The stator of an eight-pole servo motor is a stack about 38 mm long, built from identical sheets. Design the sheet.

1. Outside: bonded into a 63 mm housing bore.
2. Inside: the rotor is 34 mm across and needs 0.5 mm of air all round. Its magnets give about 0.8 T in the gap.
3. Winding: twelve coils of 55 turns, 0.56 mm copper wire, each spanning three slots, with one coil side in each of 24 slots. The wires are fed in from the bore. Slot insulation is 0.2 mm thick, and a wedge closes each slot toward the bore.
4. The field alternates at up to 400 Hz, and the winding reaches 140 °C.
5. Successive sheets are turned slightly against each other, so the slots run at a slant.
6. Quantity: 2,000 motors a year, more than 200,000 sheets.

At 400 Hz eddy loss matters, and it grows with the square of sheet thickness. A 0.5 mm sheet would double it against 0.35 mm, so I take M270-35A at 0.35. At 108 sheets a stack, 216,000 a year carry a progressive die.

The outside is 62.94 mm, which leaves a thin film for the bond, and the bore is 35 mm. Teeth have parallel flanks 2.4 mm apart. The bore gives each tooth 4.58 mm of circumference, so its flux density is 0.8 x 4.58 / 2.4 = 1.5 T, short of hard saturation.

The slot floor lies at 28 mm radius and leaves 3.47 mm of iron behind it. One slot has about 34 mm², and 55 wires have 13.5 mm² of copper, so 40% is filled and insulation still fits.

The 1.6 mm mouth lets the wires in a few at a time. The tooth tips widen beside it and give the wedge its shoulders.

The part in CadQuery (millimetres):

```python
"""Stator lamination."""

import math
import cadquery as cq

STATOR_BORE = 63
LAMINATION_T = 0.35
LAMINATION_D, LAMINATION_BORE = STATOR_BORE - 0.06, 35  # bonded in
SLOTS = 24
SLOT_ANGLE = 360 / SLOTS
TOOTH_W, SLOT_MOUTH, SLOT_CORNER = 2.4, 1.6, 1.2
TIP_R, SLOT_TOP_R, SLOT_FLOOR_R = 18.2, 18.7, 28


def slot_half_width(r):
    """Half a slot's width at a radius, between teeth with parallel flanks."""
    half = math.radians(SLOT_ANGLE / 2)
    return r * math.tan(half) - TOOTH_W / 2 / math.cos(half)


shoulder, floor = slot_half_width(SLOT_TOP_R), slot_half_width(SLOT_FLOOR_R)
slot = (
    cq.Workplane("XY")
    .polyline([
        (LAMINATION_BORE / 2 - 1, -SLOT_MOUTH / 2), (TIP_R, -SLOT_MOUTH / 2), (SLOT_TOP_R, -shoulder),
        (SLOT_FLOOR_R, -floor), (SLOT_FLOOR_R, floor),
        (SLOT_TOP_R, shoulder), (TIP_R, SLOT_MOUTH / 2), (LAMINATION_BORE / 2 - 1, SLOT_MOUTH / 2),
    ])
    .close()
    .extrude(LAMINATION_T)
    .edges("|Z and >X")
    .fillet(SLOT_CORNER)
)
slots = (
    cq.Workplane("XY")
    .polarArray(0, 0, 360, SLOTS)
    .eachpoint(lambda loc: slot.val().moved(loc))
)
lamination = (
    cq.Workplane("XY")
    .circle(LAMINATION_D / 2)
    .circle(LAMINATION_BORE / 2)
    .extrude(LAMINATION_T)
    .cut(slots)
)

result = lamination
```
